Live busbar ends at the top of a breaker stack need an insulating cover. Let the datum be the panel's centre line, on the line through two fixing posts, level with the flange of the busbar tray. The posts stand at x = ±31.5 with tops at z = -1.5, cored for 4.2 x 13 tapping screws. The flange reaches x = ±117. The tray's side lips, within x = ±102, rise to z = 7.7 and run in from the -y side as far as y = 12.5. The stack's insulation ends at y = -19.8, 36.5 high, and the top should be level with it; its base plate runs on to y = -9, within x = ±30 and up to z = 1. Neutral bars begin at y = 21, and their wires must be kept off the breakers up to z = 60. A 63 x 27 mm label needs a flat place facing forward. Indoors, 40 °C; 4,000 a year.

This is a box-shaped cover in flame-retardant polycarbonate, injection moulded with 2.5 mm walls. At 228 x 37 mm it stands on the tray's flange and fits between the stack and the neutral bars.

The wall toward the stack is notched to pass over the tray's lips. The notch's sides lean 4 degrees, where the mould halves shut on each other, so no slide is needed.

The top is level with the stack's insulation, far above the posts. Two wells 11.5 mm wide therefore run down to them, so that ordinary 13 mm screws hold the cap, with their heads sunk more than 30 mm, out of the way. The well floors are 2.5 mm thick and leave 10.5 mm of screw in the post.

A rib 30 mm high along the far edge reaches z = 66.5 and fences off the neutral wires. The flat top between a well and the end has room for the label.

The part in build123d (millimetres):

```python
"""End cap. Covers the top ends of the bars. Its origin is the middle of its top face."""

import math
from build123d import *

SIDES = (-1, 1)
UP = (Align.CENTER, Align.CENTER, Align.MIN)
DRAFT, RIB_DRAFT = 1, 0.5  # mouldings and die castings
SHUT_DRAFT = 4  # at open ends, where a mould's halves shut on each other
WALL, WALL_R, RIB_T, RIB_R = 2.5, 1.2, 1.8, 0.6  # mouldings: wall and its inside radius, rib and its root radius
M4_CLEAR = 4.5
RAIL_Z = 28
BAR_W, BAR_T, BAR_PITCH, BAR_Z, BAR_PLAY = 40, 10, 78, 19, 0.3
BAR_TOP = BAR_Z + BAR_T
SEAT_Z = 41
FIN_Z = 67
BASE_Z = 15
BASE_WALL = 4.5
CAP_W, CAP_Y, CAP_WALL_H = 228, (337, 374), 30
CAP_SCREW_X = 31.5
CAP_SCREW_Y = 356.5
WELL_D = 11.5


def outline(*corners):
    """A polygon that faces +z. A corner is (x, y), or (x, y, radius) if it is rounded."""
    points = [corner[:2] for corner in corners]
    area = sum(a[0] * b[1] - b[0] * a[1] for a, b in zip(points, points[1:] + points[:1]))
    with BuildSketch() as sketch:
        Polygon(*(points if area > 0 else points[::-1]), align=None)
        for x, y, radius in (corner for corner in corners if len(corner) == 3):
            fillet(sketch.vertices().sort_by_distance((x, y))[0], radius)
    return sketch.sketch


def symmetric(*half):
    """A polygon from its right half."""
    return outline(*half, *[(-x, *rest) for x, *rest in reversed(half)])


def along_y(section, y0, y1, mode=Mode.ADD):
    """Extrudes a section drawn in x and z."""
    extrude(Plane.XZ.offset(-y0) * section, y1 - y0, dir=(0, 1, 0), mode=mode)


def span(size, middle=0):
    return middle - size / 2, middle + size / 2


def drafted(xs, ys, zs, draft=RIB_DRAFT, radius=0):
    """A block that has its full size at the first z and narrows toward the second; a radius rounds all edges but those at the first."""
    width, length, height = (abs(b - a) for a, b in (xs, ys, zs))
    lean = height * math.tan(math.radians(draft))
    with BuildPart() as block:
        with Locations(Location((sum(xs) / 2, sum(ys) / 2, sum(zs) / 2), (math.copysign(90, zs[1] - zs[0]), 0, 0))):
            Wedge(width, height, length, lean, lean, width - lean, length - lean)
        if radius:
            fillet([edge for edge in block.edges() if abs(edge.center().Z - zs[0]) > height / 4], radius)
    return block.part


def rib(xs, ys, zs, draft=RIB_DRAFT):
    """A drafted rib that stands on a wall at the first z, with a root radius along both long sides and its foot sunk into that wall."""
    (t, length), height = sorted(abs(b - a) for a, b in (xs, ys)), abs(zs[1] - zs[0])
    foot, across = t / 2 + RIB_R + 0.1, abs(xs[1] - xs[0]) > abs(ys[1] - ys[0])
    with BuildPart() as blade:
        along_y(symmetric((foot, -RIB_R), (foot, 0), (t / 2, 0, RIB_R), (t / 2 - height * math.tan(math.radians(draft)), height)), *span(length))
        add(drafted(span(2 * foot + height), span(length), (-RIB_R, height), draft), mode=Mode.INTERSECT)
    return Pos(sum(xs) / 2, sum(ys) / 2, zs[0]) * Rot(0 if zs[1] > zs[0] else 180, 0, 90 * across) * blade.part


def boss(d, zs, draft=DRAFT, radius=0):
    """A round boss or core pin that has its full size at the first z and narrows toward the second, where a radius rounds it."""
    height = abs(zs[1] - zs[0])
    radii = (d / 2, d / 2 - height * math.tan(math.radians(draft)))
    with BuildPart() as cone:
        with Locations((0, 0, min(zs))):
            Cone(*(radii if zs[1] > zs[0] else radii[::-1]), height, align=UP)
        if radius:
            fillet(cone.edges().sort_by(Axis.Z)[-1 if zs[1] > zs[0] else 0], radius)
    return cone.part


def holes(points, d, zs, plane=Plane.XY, mode=Mode.SUBTRACT):
    """Round holes at points of a plane, between two heights above it."""
    with Locations(*[plane.location * Pos(*p, sum(zs) / 2) for p in points]):
        Cylinder(d / 2, abs(zs[1] - zs[0]), mode=mode)


BAR_SIDE = BAR_W / 2 + BAR_PLAY
BASE_TRAY = (BAR_PITCH + BAR_SIDE, BASE_Z - RAIL_Z, BASE_WALL)  # half width inside, z of the underside, wall
LIP_Z = SEAT_Z - WALL - 0.3
CAP_MID, CAP_L, CAP_FOOT, WELL_Z = sum(CAP_Y) / 2, CAP_Y[1] - CAP_Y[0], RAIL_Z + WALL - FIN_Z, BAR_TOP - FIN_Z
WELLS = [(s * CAP_SCREW_X, CAP_SCREW_Y - CAP_MID) for s in SIDES]


def cap_body():
    return drafted(span(CAP_W), span(CAP_L), (CAP_FOOT, 0), DRAFT, 1.5)


def cap_notch():
    """Clears the tray's lips."""
    return drafted(span(2 * (BASE_TRAY[0] + BASE_WALL + 1)), span(4 * WALL, -CAP_L / 2), (CAP_FOOT, LIP_Z + 0.3 - FIN_Z), SHUT_DRAFT, WALL_R)


def cap_wells():
    return [Pos(*well) * boss(WELL_D, (0, WELL_Z + WALL), DRAFT, RIB_R) for well in WELLS]


with BuildPart() as cap:
    add(cap_body())
    add(drafted(span(CAP_W - 2 * WALL), span(CAP_L - 2 * WALL), (CAP_FOOT, -WALL), DRAFT, WALL_R), mode=Mode.SUBTRACT)
    add(cap_notch(), mode=Mode.SUBTRACT)
    add(rib(span(CAP_W - 2 * WALL), span(RIB_T, CAP_L / 2 - WALL - RIB_T), (0, CAP_WALL_H)))  # shields the neutral
    with Locations(*WELLS):
        add(boss(WELL_D + 2 * WALL - 0.5, (-WALL / 2, WELL_Z)))
    fillet(cap.edges(Select.NEW), RIB_R)
    add(cap_wells(), mode=Mode.SUBTRACT)
    holes(WELLS, M4_CLEAR, (WELL_Z, WELL_Z + WALL))

result = cap.part
```
